- This lever anchors a breaker pole's main spring. A latch holds it; released, it swings 23 degrees and trips the pole.
- Sizes are from its pivot, a 3.4 mm post. "Down" is toward the load end.
- Spring: hooked in 20 mm forward, 7 mm down, pulling 25 N backward. It is 5.2 mm thick, and its far end moves from 6.5 mm back, 9 mm down at ON to 1.6 mm back, 15.4 mm down at OFF.
- Latch: a ledge facing forward, 0.5 mm forward, with its top 30.7 mm down. Overlap 0.8 mm.
- Striker: a 2 mm pin pressed in 7.6 mm forward, 2.6 mm down.
- Trip cam: its 1.3 mm radius nose must be pushed to 13 mm forward, 28.5 mm down, and no further.
- Reset: at OFF a handle horn stands 17 mm forward, 2.5 mm up, sloping 34 degrees down to the front, 2.9 to 4.7 mm off the middle on the base side.
- Guides leave 1.5 mm at pivot and tip.
- Make 1,200,000 a year, for 10,000 operations each.

Five parts act on this lever, and the spring sweeps through the middle of them. A C-shaped plate, open to the back, reaches them all and leaves the spring its space. It is stamped from 1.2 mm DC01, which runs with 0.15 mm each side in the guides, then case-hardened so that the latching edge does not wear round, and blackened.

The spring's line passes 8.5 mm from the pivot and the tip bears about 31 mm away, so the latch holds only 25 × 8.5 / 31.1 = 6.8 N. In the front limb, about 4.1 mm wide and 20 mm from that force, this gives 6.8 × 20 / (1.2 × 4.1² / 6) = 40 MPa.

The heel is an arc of 30.1 mm radius about the pivot. Once its leading corner has turned the cam, the arc holds it there without pushing further.

A 4 mm wide tab is bent toward the base to meet the horn. The pin's hole is 1.98 mm, for a press fit.

The part in CadQuery (millimetres):

```python
"""Cradle. X runs to the front, Y up to the line end, Z from the plate's middle away from the base.

The lever's pivot is at CRADLE_AT, not at the origin; PIVOT is the handle's.
"""

import math

import cadquery as cq

PITCH = 12.7
WALL = 1.5
SIDE = PITCH / 2
ROOM = SIDE - WALL
INNER = ROOM - 0.2  # half width of what moves between the walls
PIVOT = cq.Vector(54.5, 54.1)
OFF = -17
HORN, HORN_SLOPE = cq.Vector(-13, 10), -17  # where the handle lifts the cradle's reset tab
CRADLE_AT, CRADLE_T, CRADLE_R, CRADLE_EYE = cq.Vector(28, 65), 1.2, 0.6, cq.Vector(48, 58)
CRADLE_POST = 3.4
KICKER = cq.Vector(35.6, 62.4)
PIN_D = 2
LATCH_AT = cq.Vector(54, 33.8)
LATCH_T = 1.0
LATCH_TOP = LATCH_AT.y + LATCH_T / 2
LEDGE = 28.5
BITE = 0.8
CAM_AT = cq.Vector(50.2, 38.1)
CAM_TURN = 8.3
NOSE = cq.Vector(-9.3, -0.3)
NOSE_R = 1.3


def turned(point, angle):
    c, s = math.cos(math.radians(angle)), math.sin(math.radians(angle))
    return cq.Vector(point.x * c - point.y * s, point.x * s + point.y * c)


def polar(radius, angle):
    return turned(cq.Vector(radius, 0), angle)


HEEL_R = (CAM_AT + turned(NOSE, CAM_TURN) - CRADLE_AT).Length - NOSE_R


def profile(corners):
    """A polygon with round corners, each a (point, radius); the first corner is sharp."""
    points = [p for p, _ in corners]
    outline = cq.Workplane("XY").moveTo(points[0].x, points[0].y)
    for i, (p, r) in enumerate(corners[1:], 1):
        if r == 0:
            outline = outline.lineTo(p.x, p.y)
            continue
        back = (points[i - 1] - p).normalized()
        ahead = (points[(i + 1) % len(points)] - p).normalized()
        half = back.getAngle(ahead) / 2
        reach = r / math.tan(half)
        start, end = p + back * reach, p + ahead * reach
        middle = p + (back + ahead).normalized() * (r / math.sin(half) - r)
        outline = outline.lineTo(start.x, start.y).threePointArc(middle, end)
    return outline.close()


# The latch holds its tip, its heel turns the trip cam, the handle lifts its tab to reset it
heel = [CRADLE_AT + polar(r, a) for r, a in ((HEEL_R, -38), (HEEL_R, -41.5), (HEEL_R, -45), (HEEL_R - 1.5, -56), (HEEL_R - 1.8, -72))]
tip, eye, slope = LATCH_TOP - BITE, CRADLE_EYE.x - 1.4, OFF + HORN_SLOPE
edge = PIVOT + turned(HORN, OFF) + polar(CRADLE_R, slope - 90)

plate = profile([
    (CRADLE_AT + cq.Vector(0, 3.5), 0),
    (edge - polar(5.5, slope), 4),
    (edge + polar(9, slope), 5),
    (heel[0], 0),
    (heel[2], 0),
    (heel[3], 6),
    (heel[4], 3),
    (cq.Vector(LEDGE + 1.8, tip), 0.8),
    (cq.Vector(LEDGE, tip), 0.2),
    (cq.Vector(LEDGE, 38.2), 1),
    (cq.Vector(33.5, 40.5), 3),
    (cq.Vector(eye + 1.2, 51), 4),
    (cq.Vector(eye + 1.2, 54.5), 2),
    (cq.Vector(eye, 57), 2),
    (cq.Vector(eye, 61.5), 0.8),
    (KICKER + cq.Vector(2.5, -0.9), 2),
    (KICKER + cq.Vector(0, -2.5), 2),
    (KICKER + cq.Vector(-3.5, -0.6), 2),
    (CRADLE_AT - cq.Vector(0, 3.5), 0),
]).extrude(CRADLE_T / 2, both=True)

heel_round = (
    cq.Workplane("XY")
    .moveTo(heel[0].x, heel[0].y)
    .threePointArc(heel[1], heel[2])
    .close()
    .extrude(CRADLE_T / 2, both=True)
)

boss = (
    cq.Workplane("XY")
    .center(CRADLE_AT.x, CRADLE_AT.y)
    .circle(3.5)
    .extrude(CRADLE_T / 2, both=True)
)

# The tab is a strip bent from the plate toward the base (-Z)
outer = CRADLE_R + CRADLE_T
tab = (
    cq.Workplane(cq.Plane(edge + polar(1.6, slope), polar(1, slope + 90), polar(-1, slope)))
    .moveTo(-0.5, -CRADLE_T / 2)
    .hLineTo(0)
    .tangentArcPoint((outer, outer))
    .vLineTo(INNER)
    .hLine(-CRADLE_T)
    .vLineTo(CRADLE_T / 2 + CRADLE_R)
    .tangentArcPoint((-CRADLE_R, -CRADLE_R))
    .hLineTo(-0.5)
    .close()
    .extrude(4)
)

cradle = plate.union(heel_round).union(boss).union(tab)
for at, diameter in ((CRADLE_AT, CRADLE_POST + 0.2), (CRADLE_EYE + cq.Vector(0.8, 0), 1.6), (KICKER, PIN_D - 0.02)):
    cradle = cradle.cut(
        cq.Workplane("XY").center(at.x, at.y).circle(diameter / 2).extrude(CRADLE_T, both=True)
    )

result = cradle
```
